Between the electrical bay and the drive bay of a small driverless tug stands a cross wall. It joins both side walls and two floors, and the vehicle is also hoisted by it.

Measured from the vehicle's centre line and the ground:
- side walls' inner faces at 176 each side;
- front floor, 8 thick, underside at 100; rear floor, 6 thick, underside at 178;
- a radio hangs overhead down to 265, and its aerial lead crosses above the wall;
- two cable bundles, up to 30 across, pass at 137 each side, height 212, in grommets made for a 40 hole;
- two hoist hooks share up to 1,300 N and are reached from above.

Dry indoor use. 200 a year.

The wall is flat, so a laser-cut blank of 6 mm S235 is enough. It is 352 wide and fills the space between the sides, where it is welded. It runs from 100, the front floor's underside, up to 250. That leaves 15 under the radio, and the aerial lead crosses beside it.

The two 40 mm cable holes keep 18 mm of metal above them and 19 beside them. Between them, 45 each side of centre, are two 25 mm eyes for the hooks. Each eye has 12.5 mm of metal over it. At 650 N a hook, shear is 650 / (2 × 12.5 × 6) = 4.3 MPa, so no added lugs are needed. The top corners are cut off by 4 mm.

The model, in CadQuery:

```python
"""Front bulkhead, drawn flat: x runs across from the vehicle's centre line, y up from the ground, z through the sheet."""

import cadquery as cq

WALL = 4
PAD = 6
HALF = 180
INNER = HALF - WALL
FLOOR_Z = 100
FRONT_WALL_TOP = 250
BULKHEAD = PAD
GROMMET_HOLE = 40
HOOK_X, HOOK_DROP, HOOK_D = 45, 25, 25  # eyes for the hoist's hooks: centres off the centre line and below the top edge, and diameter
DUCT_X = 137
LANE_Z = 212
FRONT_WAYS = [(x, LANE_Z) for x in (-DUCT_X, DUCT_X)]

low = FLOOR_Z
high = FRONT_WALL_TOP
ways = FRONT_WAYS
hooks = [(x, high - HOOK_DROP) for x in (-HOOK_X, HOOK_X)]

wall = (
    cq.Workplane("XY")
    .center(0, (low + high) / 2)
    .rect(2 * INNER, high - low)
    .extrude(BULKHEAD)
    .edges("|Z and >Y")
    .chamfer(WALL)
    .faces(">Z")
    .workplane(origin=(0, 0, 0))
    .pushPoints(ways)
    .hole(GROMMET_HOLE)
    .faces(">Z")
    .workplane(origin=(0, 0, 0))
    .pushPoints(hooks)
    .hole(HOOK_D)
)

result = wall
```
